The camera hoop of a drone rolls 30° each way about its centre, driven by a fixed aluminium pinion, and needs the toothed part that the pinion drives. All positions are from the hoop's centre, with angles from the top: the pinion has 40 teeth of module 1, 20°, sits at -15° and 160 mm radius, and its 7 mm face begins 1 mm from the hoop plate. The part lies against that plate on M3 screws at 132 mm radius, at -45°, -15° and 15°, and must pass between bearing flanges that reach out to 125 mm and in to 145 mm; it transmits 3 N m, 8.4 at peak, outdoors without lubrication, in 300 aircraft a year.

A centre distance of 160 mm and 40 pinion teeth call for a 280-tooth circle, 7:1. Only 60° of it is ever used, so I cut 59 teeth, 76° of arc. That leaves over five teeth spare at each end of travel.

Acetal runs dry against aluminium and is light. The peak load is 8.4 / 0.14 = 60 N, about 18 MPa at a tooth root over the pinion's 7 mm face.

The sector is 8 mm thick, which covers the pinion's face right to its far edge. Its inner edge at 126 mm clears the inner bearing flanges by 1 mm, and the tooth tips at 141 mm clear the outer ones by 4 mm. Each screw hole keeps at least 4.4 mm of plastic round it.

The blank is routed from sheet and the teeth are hobbed.

The model, in FreeCAD:

```python
"""Roll sector. The hoop's centre is the origin, +x points to the pinion's place, -15° from the top, and z = 0 lies against the hoop plate."""

import math
import FreeCAD as App
import Part
from FreeCAD import Vector

M3_CLEAR = 3.2
HOOP_POST_R = 132
SECTOR_POSTS = (-45, -15, 15)
MODULE, PRESSURE_ANGLE, BACKLASH = 1, 20, 0.1
SECTOR_TEETH, SECTOR_ARC, SECTOR_IN, SECTOR_T = 280, (-54, 22.5), 126, 8
PINION_ANGLE = -15


def polar(r, angle):
    return Vector(r * math.cos(math.radians(angle)), r * math.sin(math.radians(angle)), 0)


def gear_outline(teeth, numbers):
    """The edges of the involute teeth with these numbers, from gap to gap; tooth 0 lies on +x."""
    pitch_r = MODULE * teeth / 2
    base_r, root_r, tip_r = pitch_r * math.cos(math.radians(PRESSURE_ANGLE)), pitch_r - 1.25 * MODULE, pitch_r + MODULE
    involute = lambda r: math.tan(math.acos(min(base_r / r, 1))) - math.acos(min(base_r / r, 1))
    half = lambda r: math.degrees((math.pi * MODULE - 2 * BACKLASH) / 4 / pitch_r + involute(pitch_r) - involute(r))
    edges, step = [], 360 / teeth
    for n in numbers:
        up, down = ([polar(r, n * step + side * half(r)) for r in (root_r, pitch_r, tip_r)] for side in (-1, 1))
        edges += [Part.Arc(*up), Part.Arc(up[2], polar(tip_r, n * step), down[2]), Part.Arc(*down[::-1]),
                  Part.Arc(down[0], polar(root_r, (n + 0.5) * step), polar(root_r, (n + 1) * step - half(root_r)))]
    return edges


SECTOR_NUMBERS = range(round((PINION_ANGLE - SECTOR_ARC[1]) * SECTOR_TEETH / 360), round((PINION_ANGLE - SECTOR_ARC[0]) * SECTOR_TEETH / 360))
SECTOR_HOLES = [polar(HOOP_POST_R, PINION_ANGLE - angle) for angle in SECTOR_POSTS]

rim = gear_outline(SECTOR_TEETH, SECTOR_NUMBERS)[:-1]
ends = [rim[0].StartPoint, rim[-1].EndPoint]
feet = [Vector(end).normalize() * SECTOR_IN for end in ends]
outline = rim + [
    Part.LineSegment(ends[1], feet[1]),
    Part.Arc(feet[1], Vector(SECTOR_IN, 0, 0), feet[0]),
    Part.LineSegment(feet[0], ends[0]),
]
sector = Part.Face(Part.Wire([curve.toShape() for curve in outline])).extrude(Vector(0, 0, SECTOR_T))
sector = sector.cut([Part.makeCylinder(M3_CLEAR / 2, SECTOR_T, hole) for hole in SECTOR_HOLES])

result = sector
Part.show(result)
```
